In a small winch a guide must lay a 4 mm rope into the drum's groove and show two limit switches where it stands.

Distances from the drum's axis:
- Drum: 120.6 mm across, groove lead 6 mm, groove floor at 58 mm radius. The rope leaves level, 60 mm above the axis.
- Two rods, 10 mm across, parallel to the drum, 87 mm ahead and 30 mm above and below. The guide slides 32 mm along them.
- A 3 × 20 mm steel pin follows the empty groove at axis height. The rope lies 1.5 mm nearer the winch's cover than the pin.
- An M6 bolt head, 4 mm high, passes switch faces 70.8 mm below the axis, 4 mm nearer the cover than the pin.
- Room: 65 to 115 mm ahead, 78 mm up and down.
- The rope pushes sideways with up to 30 N.
- Aluminium housing, up to 50 °C, no regular greasing. 120 a year.

Acetal slides on ground steel rods without grease and doesn't wear the rope. One plate, 40 × 138 × 18 mm, does everything; it is milled in outline, and its cross holes are drilled in a jig.

Warm acetal grows more than the housing: 60 mm × 87 × 10⁻⁶ × 30 K = 0.16 mm between the rods, which is more than the 0.1 mm of play. So only the lower rod runs in a 10.1 mm bore. The upper one runs in a slot 11.1 mm long, which still stops the guide from turning.

The rope passes a 7 mm eye, 60 mm up and 1.5 mm toward the cover. The pin is pressed 11.5 mm into a 2.95 mm hole, so its tip stands at 58.5 mm radius, 0.5 mm off the groove's floor. The foot ends 66 mm below the axis, which leaves 0.8 mm between bolt head and switch.

The model, in CadQuery:

```python
"""Rope guide. Its pin rides in the empty groove beside the rope, so that its eye follows the rope; its foot passes over the limit switches.

The origin lies 87 ahead of the drum's axis and level with it, midway between the rods, in the middle of the plate's thickness.
x points away from the drum, y down, z away from the winch's cover."""

import cadquery as cq

PITCH = {3: 0.5, 4: 0.7, 5: 0.8, 6: 1, 8: 1.25, 10: 1.5, 12: 1.75, 16: 2, 20: 2.5, 24: 3}  # ISO metric coarse
DRUM_PITCH_D = 120
GROOVE_LEAD = 6
GUIDE_W, GUIDE_L, GUIDE_LOW, GUIDE_HIGH = 18, 40, -66, 72
ROD_PITCH = 60
GUIDE_EYE_D = 7
FOLLOWER_IN = 11.5
GUIDE_BORE = 10.1
GUIDE_R = 6
FOLLOWER_HOLE = 2.95
GUIDE_SLOT_L = GUIDE_BORE + 1  # for the upper rod: warm acetal grows more than the housing
TARGET_Z = -4


def tap_drill(d):
    return round(d - PITCH[d], 1)


def spun(*corners):
    """The solid that an outline of (radius, z) sweeps about z."""
    return cq.Workplane("XZ").polyline(corners).close().revolve(360, (0, 0), (0, 1))


def drilled(d, depth):
    """A blind hole down from the origin, with the drill's point."""
    return spun((0, 0), (d / 2, 0), (d / 2, -depth), (0, -depth - 0.3 * d))


def tapped(d, depth):
    """A blind tapped hole down from the origin; the drill goes three pitches deeper."""
    core, floor = tap_drill(d) / 2, depth + 3 * PITCH[d]
    return spun((0, 0), (d / 2, 0), (d / 2, -depth), (core, -depth), (core, -floor), (0, -floor - 0.6 * core))


GUIDE_SLOT_AT, GUIDE_BORE_AT = (0, -ROD_PITCH / 2), (0, ROD_PITCH / 2)

eye = (
    cq.Workplane("YZ", origin=(-GUIDE_L / 2, -DRUM_PITCH_D / 2, -GROOVE_LEAD / 4))
    .circle(GUIDE_EYE_D / 2)
    .extrude(GUIDE_L)
)
follower_hole = (
    drilled(FOLLOWER_HOLE, FOLLOWER_IN + 0.5)
    .rotate((0, 0, 0), (0, 1, 0), -90)
    .translate((-GUIDE_L / 2, 0, 0))
)
target_hole = (
    tapped(6, 14)
    .rotate((0, 0, 0), (1, 0, 0), -90)
    .translate((0, -GUIDE_LOW, TARGET_Z))
)

guide = (
    cq.Workplane("XY")
    .box(GUIDE_L, GUIDE_HIGH - GUIDE_LOW, GUIDE_W)
    .edges("|Z")
    .fillet(GUIDE_R)
    .translate((0, -(GUIDE_LOW + GUIDE_HIGH) / 2, 0))
    .faces(">Z")
    .workplane(origin=(0, 0, 0))
    .pushPoints([GUIDE_BORE_AT])
    .hole(GUIDE_BORE)
    .pushPoints([GUIDE_SLOT_AT])
    .slot2D(GUIDE_SLOT_L, GUIDE_BORE, 90)
    .cutBlind(-GUIDE_W)
    .cut(eye)
    .cut(follower_hole)
    .cut(target_hole)
)

result = guide
```
